The output shaft of a servo joins its last gear to a robot arm's hub and turns a position magnet at its rear. Heights are from the gearbox's back face.

- Bushes: oil-soaked bronze, 8 mm bore with a 0.4 mm chamfer at each end, from −4 to 4 and from 25 to 33 mm. A 0.2 mm steel shim lies between the rear bush and the gear. The front flange face at 25 mm limits end play to 0.2 mm.
- Gear: bore 9 mm, from 4.2 to 14.2 mm, fitted from the rear.
- A foreign wheel's teeth pass 6.3 mm from the axis, from 18.25 to 23.75 mm.
- Magnet carrier: bore 5 mm, 4.8 mm deep, behind the rear bush.
- Hub: 8 mm D-bore, 7 mm over the flat, 15 mm long. The shaft must reach at least 49 mm.
- Load: 11.8 N·m, with 118 N across the hub's middle.
- 3,000 a year.

Running in bronze while carrying 11.8 N·m calls for hard journals on a tough core. The shaft is turned from 16MnCr5 and knurled, the flat is milled, and after case-hardening the journals are ground to 7.97 mm.

The hub fixes the weakest section. Taking only the 7 mm circle inside the D, torsion is 16 × 11,800 / (π × 7³) = 175 MPa, which this steel bears easily.

The flat is 15 mm long and ends at 36.5 mm, so it stays clear of the front bush. The tip lies at 51.5 mm.

An 11 mm collar stops the gear on one side and meets the front bush's flange on the other. It passes the foreign wheel with 0.8 mm to spare. A relief groove with a 0.6 mm radius lets the grinding wheel run out at the collar without leaving a sharp corner, at the cost of 1.4 mm of the front bush's bearing length.

At the rear, a 5.03 mm stub, 3.6 mm long, takes the magnet carrier by a press fit and ends short of the magnet.

The part in build123d (millimetres):

```python
"""Output shaft."""

import math
from build123d import *

LEAD_IN = 0.3  # chamfer on seats and spigots
CASE_H = 25
BUSH_BORE = 8
BUSH_T = 2
BUSH_SEAT = 2
JOURNAL_PLAY = 0.03
THRUST_SHIM_T = 0.2
END_PLAY = 0.2
OUTPUT_GEAR_W = 10
OUTPUT_SEAT = 9
GEAR_PRESS = 0.03  # the shafts' seats are turned larger by this; their knurl, which stands 0.1 higher, is drawn smooth
OUTPUT_GEAR_Z = BUSH_SEAT + BUSH_T + THRUST_SHIM_T
JOURNAL_D, SHAFT_TIP, FLAT_ACROSS, FLAT_L, TIP_CHAMFER = BUSH_BORE - JOURNAL_PLAY, 51.5, 7, 15, 0.5
COLLAR_D, COLLAR_END = 11, CASE_H - END_PLAY
STUB_D, STUB_L, STUB_PRESS, SHAFT_SHOULDER = 5, 3.6, 0.03, -4.5
RELIEF_R, RELIEF_DEPTH, RELIEF_W, RELIEF_ANGLE = 0.6, 0.2, 2, 15  # relief groove DIN 509 E at the collar
CENTRE_D = 2.4  # centre holes


def slope(degrees):
    return math.tan(math.radians(degrees))


def shaft_outline(stock=0):
    """The output shaft from its rear end to its tip; stock lies on the rounds that are ground."""
    stub, journal, seat = (STUB_D + STUB_PRESS) / 2 + stock, JOURNAL_D / 2 + stock, (OUTPUT_SEAT + GEAR_PRESS) / 2
    rear, seat_start, collar = SHAFT_SHOULDER - STUB_L, OUTPUT_GEAR_Z + END_PLAY + stock, OUTPUT_GEAR_Z + OUTPUT_GEAR_W
    neck, run_out = JOURNAL_D / 2 - RELIEF_DEPTH, COLLAR_END + RELIEF_W - RELIEF_DEPTH / slope(RELIEF_ANGLE)
    return [(stub - LEAD_IN, rear), (stub, rear + LEAD_IN), (stub, SHAFT_SHOULDER),  # stub for the magnet holder
            (journal - LEAD_IN, SHAFT_SHOULDER), (journal, SHAFT_SHOULDER + LEAD_IN), (journal, seat_start),  # rear journal
            (seat, seat_start + seat - journal), (seat, collar),  # knurled seat of the gear
            (COLLAR_D / 2, collar), (COLLAR_D / 2, COLLAR_END),  # collar
            (neck, COLLAR_END), (neck, run_out), (journal, run_out + (journal - neck) / slope(RELIEF_ANGLE)),  # relief groove
            (journal, SHAFT_TIP - TIP_CHAMFER), (journal - TIP_CHAMFER, SHAFT_TIP)]  # front journal and output end


rear, centre = SHAFT_SHOULDER - STUB_L, CENTRE_D / 2
with BuildPart() as shaft:
    with BuildSketch(Plane.XZ) as section:
        Polygon((0, rear + centre), (centre, rear), *shaft_outline(), (centre, SHAFT_TIP), (0, SHAFT_TIP - centre), align=None)
        fillet(section.vertices().sort_by_distance((JOURNAL_D / 2, COLLAR_END))[0], RELIEF_R)
    revolve(axis=Axis.Z)
    with Locations((FLAT_ACROSS - JOURNAL_D / 2, 0, SHAFT_TIP)):
        Box(JOURNAL_D, JOURNAL_D, FLAT_L, align=(Align.MIN, Align.CENTER, Align.MAX), mode=Mode.SUBTRACT)

result = shaft.part
```
